This is the palm-side cover of a robot hand, 200 a year. Datum: centre of the wrist's mounting face, z to the fingers, x to the thumb, palm toward -y.

- Meets the back cover at y = 3.5.
- Closes round the wrist flange: 50 mm in diameter up to z 3.5, then 46 mm up to z 11.8. Two M3 screws with 5.5 mm heads go into it from outside at z 8, 45° to either side of -y, when the covers are already on.
- Four finger brackets, 13.2 mm wide and reaching forward to y = -3, pass through the top edge at x 27, 9, -8.5 and -25.8; the last two are splayed by 2.5° and 6°.
- The metal frame behind offers M2 threads at x ±24, z 46.5, on faces at y = 2, and a 2.4 mm wide rib at x = 18, z 68 to 111.5, with its top at y = 2.
- Two M2.5 screws arrive from the back at x -16.7 and 18, z 115, where bracket webs end at y = 1.6.
- Holds a camera, 8.5 mm square and 3.4 mm deep, its front face at y = -11.4, centred on x 0, z 92.
- Round the lens sits a metal ring, 7.5 mm in diameter, whose 9.5 mm flange bears from the front on a seat at y = -13.1. A strap at y = -8 holds the camera from behind, with two 2.2 mm tapping screws at x 0.9, z 84.5 and 99.5.
- Carries a bonded rubber pad over the palm.
- The thumb swings about an upright axis at x 18.3, y -20.5, centred on z 60, and must pass freely.
- Takes a carried load of 30 N pressed against the palm. Dry rooms.

A curved skin with bosses, a nest and an open side, at 200 a year, suits powder-printed PA12, lacquered white. It needs no draft and no mould.

The general wall is 2.2 mm. The pad sits in a recess 1 mm deep, so the wall is thickened inside over the middle of the palm and keeps 2.6 mm there; under the rest of the pad it is 1.2 mm. A fin at x = 18 ends 0.1 mm above the frame's rib, and a hard press on the palm then goes into metal.

Two M2 screws hold the lower end, sunk in wells. At the top, posts stand on the bracket webs and hold captive M2.5 nuts, so these screws need no thread in plastic. A lip 1.0 mm thick and 1.5 mm long laps under the back cover and keeps the seam in line.

The camera drops into an 8.9 mm square nest from behind. The thumb's cut-out runs close to one screw well and leaves about 0.9 mm of wall there.

CAD program (build123d, mm):

```python
"""Front shell."""

import functools
import math
from bisect import bisect
from itertools import accumulate
from build123d import *

ROOM = 0.2  # beside a printed face
FLOAT = 0.1  # over the frame's rib, and at the lip
CLEAR = {1.6: 1.8, 2: 2.2, 2.5: 2.7, 3: 3.4, 5: 5.5}
FINGERS = {"index": (27, 135, 0), "middle": (9, 135, 0), "ring": (-9, 134, 2.5), "little": (-27, 133, 6)}  # x, z, splay
BASE_W = 13.2
BASE_TOP = -11.3
BASE_T = 3
WEB_Y = 1.6
FLANGE_T = 3.5
SPIGOT_D = 46
FLANGE_H = 12
WRIST_SCREW_Z = 8
WRIST_WELL = 6.3
WRIST_SEAT = SPIGOT_D / 2 - 0.2
SHELL_GAP = 0.35
PLATE_Y = 12.4
PLATE_T = 3.6
DECK_Y = 2
POCKET_Y = PLATE_Y + 1
PLATE = [(16, FLANGE_H), (18.5, 20), (23.3, 35), (27.5, 46), (30, 54), (33.6, 68)]
PLATE_TOP = [(33.6, 120.3), (3, 120.3), (-33.6, 117.5)]
BOARD_POSTS = [(x * side, z) for x, z in ((17.6, 27), (15, 48)) for side in (-1, 1)]
PALM_SCREWS = [(-24, 46.5), (24, 46.5)]
BACK_SCREWS = [(0, 66), *BOARD_POSTS[:2]]
TIE_SCREWS = [(-16.7, 115), (18, 115)]
TIE_NUT_Y, TIE_NUT_W, TIE_NUT_H, TIE_DEEP = -2, 5, 2, 9  # ISO 4032 M2.5, captive in a post of the front shell that stands on the brackets' webs
RIB_X = 18
RIB_W = 2.4
SOCKET_Z, SOCKET_SEAT, SOCKET_WELL = 26.5, 16.3, 21
WALL = 2.2
PAD_SUNK = 1
SEAM_Y = 3.5
LAP = 1.5
TOP_WALL = 1.5
WRIST = [(FLANGE_T + SHELL_GAP, 25.3, -25.3, 25.3, 2, 2, 0), (11, 26.6, -25.8, 25.6, 2, 2.05, 0), (20, 27.9, -25.6, 25.3, 2.05, 2.2, 0), (27, 28.9, -25.2, 24.9, 2.1, 2.4, 0),
         (31.5, 30.1, -25.1, 24.6, 2.1, 2.55, 0), (34.2, 31.4, -25.3, 24.5, 2.15, 2.6, 0)]
PALM = [(*WRIST[-1], WRIST[-1][4]), (40, 31.8, -23.6, 23.4, 2.3, 3, 0, 2.3), (44.5, 32.9, -22.3, 22.5, 2.6, 3.4, 0, 2.6), (49.5, 34.8, -21.6, 21.8, 2.9, 3.9, 0, 2.9),
        (55, 36.8, -21, 21.2, 3, 4.4, 0, 2.9), (61, 38.5, -20.1, 20.8, 3, 4.8, 0, 2.7), (69, 39.7, -18.3, 20.4, 2.8, 5.4, 0, 2.1), (80, 40.2, -15.7, 20, 2.7, 6, 0, 1.6),
        (92, 40.2, -15, 19.8, 3, 6, 0, 2.25), (108, 40.1, -14.2, 19.7, 3.6, 6, 0, 3.5), (117, 39.7, -13.2, 19.6, 4, 6, 0, 4), (121, 39, -12, 19.2, 4, 6, 0, 4), (125, 37.5, -10, 18.2, 4, 6, 0, 4)]
PALM_TOP, TOP_ROUND = [(-42, 119.2), (4, 124), (42, 120.9)], 1
WEBS, WEB_H, WEB_R, WEB_BLEND = [(-17.4, 122.8), (0, 123.9), (18, 123.5)], 2.4, 0.7, 1.6  # between the fingers: x, and z of the foot
CUTOUT_Y, PAD_Y = 5.2, -3.5
CAMERA_Z = 92
RING_D = 7.5
RING_FLANGE = (9.5, 0.6)
RING_SEAT = -13.1
CAMERA_W = 8.5
CAMERA_H = 3.4
CAMERA_SEAT = -11.4
STRAP_X = 0.9
CAMERA_SCREWS = 7.5
PAD_BACKING, BACKING_AT, BACKING_SIZE, FIN_FROM, FIN_TO = 1.4, (-6.5, 92), (50, 42), 90, 108  # the wall is thicker under the pad, and a fin stands on the frame's rib
ABOVE = (Align.CENTER, Align.CENTER, Align.MIN)
FRONT = Plane.XZ  # sketches in (x, z); it looks toward -y
SIDE = Plane.YZ  # sketches in (y, z); it looks toward +x


def turned(point, angle, about=(0, 0)):
    c, s = math.cos(math.radians(angle)), math.sin(math.radians(angle))
    u, v = point[0] - about[0], point[1] - about[1]
    return (about[0] + u * c - v * s, about[1] + u * s + v * c)


def shifted(point, by):
    return (point[0] + by[0], point[1] + by[1])


def outline(*stations):
    """The face inside a belt that runs anticlockwise round circles (u, v, r): r < 0 is a hollow, and no r a corner."""
    rings = [(*s, 0)[:3] for s in stations]
    ways = [math.atan2(b[1] - a[1], b[0] - a[0]) + math.asin((a[2] - b[2]) / math.dist(a[:2], b[:2])) for a, b in zip(rings, rings[1:] + rings[:1])]
    rim = lambda ring, way: (ring[0] + ring[2] * math.sin(way), ring[1] - ring[2] * math.cos(way))
    edges = []
    for k, ring in enumerate(rings):
        if ring[2]:
            sense = math.copysign(1, ring[2])
            turn = sense * ((sense * (ways[k] - ways[k - 1])) % math.tau)
            if 1e-6 < abs(turn) < math.tau - 1e-6:
                edges.append(Edge.make_three_point_arc(rim(ring, ways[k - 1]), rim(ring, ways[k] - turn / 2), rim(ring, ways[k])))
        edges.append(Edge.make_line(rim(ring, ways[k]), rim(rings[(k + 1) % len(rings)], ways[k])))
    return Face(Wire(edges))


def flowing(*runs):
    """The face inside a chain of splines, each through its points; straight lines close the gaps between them."""
    edges = []
    for run, after in zip(runs, runs[1:] + runs[:1]):
        if len(run) > 1:
            edges.append(Edge.make_spline([Vector(p) for p in run]))
        if run[-1] != after[0]:
            edges.append(Edge.make_line(run[-1], after[0]))
    return Face(Wire(edges))


def slab(face, start, end, plane=SIDE):
    """The face, drawn in the plane, swept from start to end along the plane's normal."""
    return Solid.extrude(plane.offset(start) * face, plane.z_dir * (end - start))


def across(face, width):
    return slab(face, -width / 2, width / 2)


def deep(face, y0, y1):
    return slab(face, -y1, -y0, FRONT)


def disc(at, d):
    return Face(Wire.make_circle(d / 2, Plane((*at, 0))))


def oblong(at, width, length, r):
    u, v = width / 2 - r, length / 2 - r
    return outline(*[(*shifted(at, corner), r) for corner in ((u, -v), (u, v), (-u, v), (-u, -v))])


def grown(face, by):
    return Face(face.outer_wire().offset_2d(by))


def section(z, half, front, back, n_front, n_back, mid, n_thumb=None, halved=False):
    """A skin's outline at z. Fullness 2 is an ellipse, 6 nearly square; halved leaves the back flat."""
    edges, count = [], 16
    for depth, right, left in ((front - mid, n_thumb or n_front, n_front), (back - mid, n_back, n_back))[:1 if halved else 2]:
        turns = [(k * math.pi / 400, right if k < 200 else left) for k in range(401)]
        fine = [Vector(half * math.copysign(abs(math.cos(t)) ** (2 / power), math.cos(t)), mid + depth * (math.sin(t) ** (2 / power) if 0 < k < 400 else 0), z) for k, (t, power) in enumerate(turns)]
        run = [0, *accumulate((b - a).length for a, b in zip(fine, fine[1:]))]
        spots = [(bisect(run, s := run[-1] * k / count) - 1, s) for k in range(1, count)]
        points = [fine[0], *(fine[i] + (fine[i + 1] - fine[i]) * ((s - run[i]) / (run[i + 1] - run[i])) for i, s in spots), fine[-1]]
        ways = [Vector(0, math.copysign(run[-1] / count, way * depth), 0) for way in (1, -1)]
        edges.append(Edge.make_spline(points, ways, parameters=list(range(count + 1)), scale=False))
    return Wire(edges + [Edge.make_line((-half, mid, z), (half, mid, z))] * halved)


def even(rows, count):
    """Rows at even steps, on curves that pass through the given ones and never overshoot them."""
    steps = [math.hypot(b[0] - a[0], max(abs(v - u) for u, v in zip(a[1:4], b[1:4]))) for a, b in zip(rows, rows[1:])]
    rates = [[(v - u) / h for u, v in zip(a, b)] for a, b, h in zip(rows, rows[1:], steps)]
    slopes = [rates[0], *([2 * p * q / (p + q) if p * q > 0 else 0 for p, q in zip(a, b)] for a, b in zip(rates, rates[1:])), rates[-1]]
    out = []
    for i in range(count):
        s, k = i * sum(steps) / (count - 1), 0
        while k < len(steps) - 1 and s > steps[k]:
            s, k = s - steps[k], k + 1
        t, h = s / steps[k], steps[k]
        out.append([(1 + 2 * t) * (1 - t) ** 2 * a + t * (1 - t) ** 2 * h * p + t * t * (3 - 2 * t) * b + t * t * (t - 1) * h * q for a, b, p, q in zip(rows[k], rows[k + 1], slopes[k], slopes[k + 1])])
    return out


def skin(rows, inset=0.0, count=12, halved=False):
    """A smooth solid along z through the rows, or one that lies by inset inside it."""
    return Solid.make_loft([section(z, half - inset, front + inset, back - inset, *rest, halved=halved) for z, half, front, back, *rest in even(rows, count)])


def heading(at, toward, x_dir=None):
    """A place whose +z points this way."""
    return Plane(origin=at, x_dir=x_dir, z_dir=toward).location


def finger_place(name):
    x, z, splay = FINGERS[name]
    return Location((x, 0, z), (0, -splay, 0))


STRAP_SCREWS = [(STRAP_X, CAMERA_Z + way * CAMERA_SCREWS) for way in (1, -1)]
WRIST_SCREWS = [heading((*turned((WRIST_SEAT, 0), angle), WRIST_SCREW_Z), (*turned((1, 0), angle), 0)) for angle in (225, 315, 45, 135)]


def plate_face():
    return outline(*PLATE, *PLATE_TOP, *[(-x, z) for x, z in PLATE[::-1]])


@functools.cache
def palm_skin(inset):
    return skin(PALM, inset, 26)


@functools.cache
def hand_skin(inset):
    """Wrist and palm meet in a crease."""
    return skin(WRIST, inset, 14).fuse(palm_skin(inset))


def under_top(by):
    left, crown, right = [(x, z - by) for x, z in PALM_TOP]
    return deep(Face(Wire([Edge.make_three_point_arc(left, crown, right), *Wire.make_polygon([right, (42, 0), (-42, 0), left], close=False).edges()])), -40, 40)


def cutout_face():
    return flowing([(45, 46)], [(29.5, 46), (26.5, 48.9), (22, 49.6), (15, 49.2), (9, 49.6)], [(9, 49.6), (7.1, 50.4), (6.5, 52.5), (7.1, 61.7), (8.6, 67.6), (11.3, 71.5), (15.8, 74.6), (21, 76.9), (26.2, 78.3), (30.5, 79.5), (34.5, 81.7), (38, 84.1), (45, 88)])


def pad_face():
    return flowing([(45, 109)], [(40.6, 109), (39.6, 110.6), (37, 111.3)], [(37, 111.3), (15, 112.5), (-8, 112.2), (-29, 110.9)],
                   [(-29, 110.9), (-34.6, 109.3), (-37.8, 105.5), (-39, 100)], [(-45, 97)], [(-45, 75)], [(-38.2, 71), (-35.8, 61), (-31.8, 54.6), (-26, 51), (-17.8, 48.1), (-1, 45.2), (16, 43.5), (28, 42.8), (32.5, 43.8), (35.5, 46)],
                   [(29.3, 46), (26.8, 45.8), (24.6, 44.3), (22.2, 45.2), (20, 45.8)],
                   [(8, 45.8), (4.7, 46.7), (3.4, 49.6), (3.8, 56.8), (4.8, 64.4), (6.7, 69.9), (9.8, 73.9), (14.2, 77.1), (19.4, 79.3), (24.6, 80.7), (30, 81.2), (34, 83.2), (38, 86), (45, 90)])


def pad_zone():
    return deep(pad_face(), -40, PAD_Y)


def posts(points, d, y0, y1):
    return [deep(disc(at, d), y0, y1) for at in points]


def finger_web():
    """A ridge that blends into the top of the palm."""
    foot, flank = WEB_R + WEB_BLEND + 0.1, WEB_BLEND - 0.1
    ridge = outline((-3, -1), (3, -1), (3, -0.3), (foot, flank, -WEB_BLEND), (0, WEB_H - WEB_R, WEB_R), (-foot, flank, -WEB_BLEND), (-3, -0.3))
    return deep(ridge, -9, 16) & across(outline((-8.5, -4), (15.5, -4), (12, 0, 3), (-5, 0, 3)), 8)


@functools.cache
def palm_shell():
    """Both halves as one."""
    with BuildPart() as room:
        add(hand_skin(WALL))
        add(under_top(TOP_WALL), mode=Mode.INTERSECT)
        Cylinder(40, FLANGE_H, align=ABOVE, mode=Mode.SUBTRACT)
        Cylinder(SPIGOT_D / 2 + SHELL_GAP, FLANGE_H + 0.5, align=ABOVE)
        add(deep(oblong(BACKING_AT, *BACKING_SIZE, 6), -30, PAD_Y).cut(palm_skin(WALL + PAD_BACKING)), mode=Mode.SUBTRACT)
        add(deep(oblong((RIB_X, (FIN_FROM + FIN_TO) / 2), RIB_W, FIN_TO - FIN_FROM, 1), -30, DECK_Y - FLOAT), mode=Mode.SUBTRACT)
        add([*posts(PALM_SCREWS, 6.2, -30, DECK_Y), *posts(TIE_SCREWS, 7.4, -30, WEB_Y), *posts(TIE_SCREWS + BACK_SCREWS, 7, PLATE_Y + PLATE_T, 30),
             *posts([(0, SOCKET_Z)], SOCKET_WELL + 3, SOCKET_SEAT, 30)], mode=Mode.SUBTRACT)
        add([deep(oblong((0, CAMERA_Z), CAMERA_W + 3.4, CAMERA_W + 3.4, 1.5), -30, CAMERA_SEAT + 2), *posts(STRAP_SCREWS, 5, -30, CAMERA_SEAT + CAMERA_H)], mode=Mode.SUBTRACT)
        add(deep(grown(plate_face(), 0.3), PLATE_Y + FLOAT, PLATE_Y + PLATE_T))
    with BuildPart() as part:
        add(hand_skin(0))
        add(under_top(0), mode=Mode.INTERSECT)
        fillet(part.faces().sort_by(Axis.Z)[-1].edges(), TOP_ROUND)
        with Locations(*[(x, 0, z) for x, z in WEBS]):
            add(finger_web())
        add(room.part, mode=Mode.SUBTRACT)
        for name in FINGERS:
            with Locations(finger_place(name) * Pos(0, (POCKET_Y - 3) / 2, BASE_TOP)):
                Box(BASE_W + 0.5, POCKET_Y + 3.5, 2 * (BASE_T + 1), mode=Mode.SUBTRACT)
        add(deep(cutout_face(), -40, CUTOUT_Y), mode=Mode.SUBTRACT)
        with Locations(*WRIST_SCREWS):
            Cylinder(WRIST_WELL / 2, 5, align=ABOVE, mode=Mode.SUBTRACT)
    return part.part


def seam(gap, inset):
    """All that lies behind the seam, in which the front shell's lip laps under the back shell."""
    lip = hand_skin(inset) & Solid.make_box(100, 5 + LAP + gap, 103, Plane((-50, SEAM_Y - 5, FLANGE_H + 2)))
    return Solid.make_box(100, 40, 140, Plane((-50, SEAM_Y + gap, 0))).cut(lip)


X = Vector(1, 0, 0)
Y = Vector(0, 1, 0)


def facing_back(y, x=0, z=0):
    return heading((x, y, z), Y, X)


seat, nest = CAMERA_SEAT + CAMERA_H, CAMERA_W + 2 * ROOM
with BuildPart() as part:
    add(palm_shell())
    add(seam(0, WALL / 2 + FLOAT), mode=Mode.SUBTRACT)
    add(pad_zone().cut(palm_skin(PAD_SUNK)), mode=Mode.SUBTRACT)
    add([*posts(PALM_SCREWS, 4.1, -40, DECK_Y - 2), *posts(PALM_SCREWS, CLEAR[2], -40, DECK_Y), *posts(TIE_SCREWS, CLEAR[2.5], WEB_Y - TIE_DEEP, WEB_Y), *posts(STRAP_SCREWS, 1.7, seat - 5.2, seat)], mode=Mode.SUBTRACT)
    add([*posts([(0, CAMERA_Z)], RING_D + 2 * ROOM, -40, CAMERA_SEAT), *posts([(0, CAMERA_Z)], RING_FLANGE[0] + 2 * ROOM, -40, RING_SEAT)], mode=Mode.SUBTRACT)
    with BuildSketch(FRONT.offset(-TIE_NUT_Y)):  # the nuts slide in from the middle of the palm
        for x, z in TIE_SCREWS:
            with Locations(Location((x, z), 180 * (x > 0))):
                RegularPolygon((TIE_NUT_W + ROOM) / 2, 6, major_radius=False)
                Rectangle(TIE_NUT_W, TIE_NUT_W + ROOM, align=(Align.MIN, Align.CENTER))
    extrude(amount=TIE_NUT_H + ROOM, mode=Mode.SUBTRACT)
    with Locations(facing_back(CAMERA_SEAT, 0, CAMERA_Z)):  # the camera's nest
        Box(nest, nest, CAMERA_H, align=ABOVE, mode=Mode.SUBTRACT)

result = part.part
```
